A robotic mower needs a big red emergency button on its lid that works wherever a hand lands. We build 30,000 a year.

Take heights from the lid, and lengths forward from a hinge axis at 4.5 mm height. There, 3 mm pins sit in two pairs of cheeks, 16 mm to each side of the middle. Under each pair runs a slot in the lid, 5 mm wide and 11.5 mm deep, whose front wall is 2.5 mm ahead of the axis.

The switch stands 47.5 mm ahead. Its plunger is 7 mm across, its top is at 14 mm, and it travels 3 mm against 4 N. Round it stands a return spring, 19 mm across, to be held at 20 mm height.

The lid is flat up to 72 mm ahead. Keep within 90 mm of width and 35 mm of height. A hand may press with 150 N, 37.5 mm ahead of the axis. The switch must not carry that.

A hinged cap can't jam sideways as a sliding one can, so an off-centre hand still works it. I mould it in red ASA, which keeps its colour outdoors, with 2.2 mm walls. It is 82 mm wide and 60 mm long, with sloping sides.

Two arms, 4.4 mm wide, reach back to the pins through eyes of 3.2 mm, drilled afterwards in a jig. Toes under them hang in the lid's slots and meet the front walls, which stops the cap at the top.

A pusher stands 0.4 mm over the plunger. When the front rim lands on the lid, the plunger has gone 2.8 of its 3 mm, so the lid takes the hand's load. Of 150 N the rim carries 79 N and each arm 36 N. Where an arm joins the cap that makes about 8 MPa.

A cross of ribs round the pusher seats and centres the spring.

CAD program (CadQuery, mm):

```python
"""Stop button. A pusher stands over the switch; the cross of ribs round it seats and centres the spring.

x runs forward and z up, in the mower's own frame: the lid lies at z = 194, the hinge axis at x = -42.5 and z = 198.5.
"""

import math
from itertools import pairwise
import cadquery as cq

DRAFT = 1
SIDES = (-1, 1)
LID_Z = 194
BUTTON_CREASES = [[(-31, 34, 198.5), (-25, 41, 198.5), (23, 41, 198.5), (29, 34, 198.5)], [(-30, 33, 203), (-24, 40, 203), (22, 40, 203), (28, 33, 203)],
                  [(-23, 25, 219), (-19, 30, 219), (15, 30, 217), (20, 25, 217)], [(-19, 22, 225), (-16, 25, 225), (5, 25, 225), (8, 22, 225)]]
HINGE_X, HINGE_PIN, HINGE_EYE, ARM_Y, ARM_W, ARM_ROOT, TOE_X, TOE_Z = -42.5, 3, 3.8, 16, 4.4, 9, -40, 184
SWITCH_X = 5
PLUNGER_Z = 208
PLUNGER_GAP = 0.4
SPRING_TOP = 214


def tan(degrees):
    return math.tan(math.radians(degrees))


def crease(row, side):
    """The straight runs of one crease, on one side."""
    points = [cq.Vector(x, side * y, z) for x, y, z in row]
    return [cq.Edge.makeLine(a, b) for a, b in pairwise(points)]


def sunk(rows, depth):
    """The same creases, depth inside the facets that meet at each point."""
    grid = [[cq.Vector(r[0][0], 0, r[0][2]), *(cq.Vector(*p) for p in r), cq.Vector(r[-1][0], 0, r[-1][2])] for r in rows]
    grid.append([cq.Vector(p.x, -1, p.z) for p in grid[-1]])
    out = []
    for i in range(len(rows)):
        out.append([])
        for j in range(1, len(grid[0]) - 1):
            p = grid[i][j]
            normals = [(grid[i][j + a] - p).cross(grid[i + b][j] - p) * (a * b) for a in SIDES for b in SIDES if 0 <= i + b < len(grid)]
            normals = [n.normalized() for n in normals if n.Length > 1e-6]
            move = cq.Vector(0, 0, 0)
            for _ in range(12):
                move = move + sum((n * (depth - n.dot(move)) for n in normals), cq.Vector(0, 0, 0)) * (1 / len(normals))
            out[-1].append((p + move).toTuple())
    return out


def hull(rows):
    """A symmetric faceted body, ruled from crease to crease."""
    sides = [[crease(row, side) for side in SIDES] for row in rows]
    rings = [[*right, *left, *(cq.Edge.makeLine(cq.Vector(x, -y, z), cq.Vector(x, y, z)) for x, y, z in (row[0], row[-1]))] for row, (right, left) in zip(rows, sides)]
    pairs = [pair for low, high in pairwise(rings) for pair in zip(low, high)] + [*zip(*sides[0]), *zip(*sides[-1])]
    shell = cq.Shell.makeShell([cq.Face.makeRuledSurface(a, b) for a, b in pairs])
    return cq.Workplane(obj=cq.Solid.makeSolid(shell).fix())


def rib(x0, x1, y, thick, z0, z1, draft=0.6):
    """A rib along x from x0 to x1, thick at its root z0."""
    slim = 2 * abs(z1 - z0) * tan(draft)
    return (
        cq.Workplane("XY", origin=((x0 + x1) / 2, y, z0))
        .rect(x1 - x0, thick)
        .workplane(offset=z1 - z0)
        .rect(x1 - x0 - slim, thick - slim)
        .loft()
    )


BUTTON_FOOT, BUTTON_TOP = BUTTON_CREASES[0][0][2], BUTTON_CREASES[-1][0][2]
HINGE_PLAY = 0.2
BUTTON_WALL = 2.2


def button_room():
    """The hollow of the button, rounded under the roof."""
    rows = [[(x, y, z - 1) for x, y, z in BUTTON_CREASES[0]], *BUTTON_CREASES[1:]]

    def round_roof(edge):
        # the two seams that cross the roof stay as they are
        c = edge.Center()
        return c.z > BUTTON_TOP - BUTTON_WALL - 1 and (abs(c.y) > 1 or not -16.8 < c.x < 6)

    return hull(sunk(rows, BUTTON_WALL)).edges().filter(round_roof).fillet(BUTTON_WALL / 2)


def button_arm():
    """It deepens toward the button's wall, and goes on inside as a rib."""
    rear, wall, top, lean = HINGE_X - HINGE_EYE, BUTTON_CREASES[0][0][0] + 1.8, BUTTON_FOOT + ARM_ROOT, tan(0.6)
    side = (
        cq.Workplane("XZ")
        .polyline([(wall, BUTTON_FOOT), (wall + 2.2, top), (rear + 0.1, BUTTON_FOOT + HINGE_EYE), (rear, BUTTON_FOOT), (rear + 2, TOE_Z),
                   (TOE_X - (LID_Z - TOE_Z) * lean, TOE_Z), (TOE_X + 1.2 * lean, LID_Z + 1.2)])
        .close()
        .extrude(-2 * ARM_Y)
        .edges("|Y")
        .edges(cq.selectors.NearestToPointSelector((rear + 0.1, ARM_Y, BUTTON_FOOT + HINGE_EYE)))
        .fillet(3.5)
    )
    upper, lower = [rib(rear - 2, wall + 4, ARM_Y, ARM_W, BUTTON_FOOT, z) for z in (top + 1, TOE_Z - 1)]
    return side.intersect(upper.union(lower))


BUTTON_SPRING = (1, 19, 4, 26, SPRING_TOP - LID_Z)  # 2.2 to 3.4 N: with the switch's 4 N, the button takes 7 to 15 N anywhere on its top
drilled = True

# The pusher is 7 across at its free end and widens toward the roof; its bore narrows
pusher_end = PLUNGER_Z + PLUNGER_GAP
high = BUTTON_TOP - pusher_end
pusher = (
    cq.Workplane("XZ", origin=(SWITCH_X, 0, 0))
    .polyline([(3.4 / 2 - high * tan(0.6), BUTTON_TOP), (7 / 2 + high * tan(DRAFT), BUTTON_TOP), (7 / 2, pusher_end), (3.4 / 2, pusher_end)])
    .close()
    .revolve(360, (0, 0, 0), (0, 1, 0))
)
spigot = BUTTON_SPRING[1] / 2 - BUTTON_SPRING[0] - 0.2

room = button_room().cut(pusher)
for length, thick, z in ((45, 1.6, SPRING_TOP), (spigot, 1.5, SPRING_TOP - 2.5)):
    for angle in (0, 90, 180, 270):
        arm = rib(2.6, length, 0, thick, BUTTON_TOP, z).rotate((0, 0, 0), (0, 0, 1), angle)
        room = room.cut(arm.translate((SWITCH_X, 0, 0)))
for side in SIDES:
    room = room.cut(rib(-35, 35, side * ARM_Y, 1.6, BUTTON_TOP, BUTTON_FOOT + 1))

button = hull(BUTTON_CREASES).cut(room)
button = button.union(button_arm()).union(button_arm().mirror("XZ"))
if drilled:
    button = button.cut(
        cq.Workplane("XZ", origin=(HINGE_X, 0, BUTTON_FOOT))
        .circle((HINGE_PIN + HINGE_PLAY) / 2)
        .extrude(2 * ARM_Y, both=True)
    )

result = button
```
